Two fingers lift a teapot's lid by this knob, which also crowns the pot's floral ornament. It stands on the lid's flat crown, 18 mm across, and is located in a 5 mm hole through 1.2 mm sheet. With the handle raised, its underside passes 54.7 mm above the crown, and 30 mm of that must stay free for the hand. The lid weighs 80 g in all. Steam heats it from below, everything in view has to be silver-plated metal, and the joint is made by heat and must not leak. 300 are needed each year.

A round knob at this volume is a turning job, so I turn it from nickel silver bar and braze it in.

The height may be 24.7 mm; I use 21 mm. For grip, the knob has a waist of 10 mm diameter under a bud about 14 mm across, so the fingers hold behind a lip of some 2 mm. The bud tapers to a blunt, rounded tip, which is safe for the hand and easy to turn. The waist is open enough for a form tool.

The base is 17 mm across and sits inside the lid's flat crown. The spigot is 4.8 mm in diameter, leaving 0.2 mm for the braze. At 2.5 mm long it comes 1.3 mm through the sheet, where a fillet can seal it.

All-metal has its price: the knob gets as hot as the lid and needs a cloth just after filling.

The model, in CadQuery:

```python
"""Finial."""

import cadquery as cq

SPIGOT_D, SPIGOT_L, SPIGOT_PLAY = 5, 2.5, 0.2
FINIAL = [(8.5, 0), (8.5, 0.4), (5, 1.8), (5, 4.5), (7.5, 9), (0.7, 21)]  # radius, height
FINIAL_FILLETS = 0.6, 6, 3, 1


def finial_section():
    spigot = (SPIGOT_D - SPIGOT_PLAY) / 2
    start = (0, -SPIGOT_L)
    section = cq.Sketch().polygon(
        [start, (spigot, -SPIGOT_L), (spigot, 0), *FINIAL, (0, FINIAL[-1][1]), start]
    )
    for corner, r in zip(FINIAL[2:], FINIAL_FILLETS):
        section = (
            section.reset()
            .vertices(cq.selectors.NearestToPointSelector((*corner, 0)))
            .fillet(r)
        )
    return section.reset()


section = finial_section()

result = cq.Workplane("XZ").placeSketch(section).revolve(360, (0, 0, 0), (0, 1, 0))
```
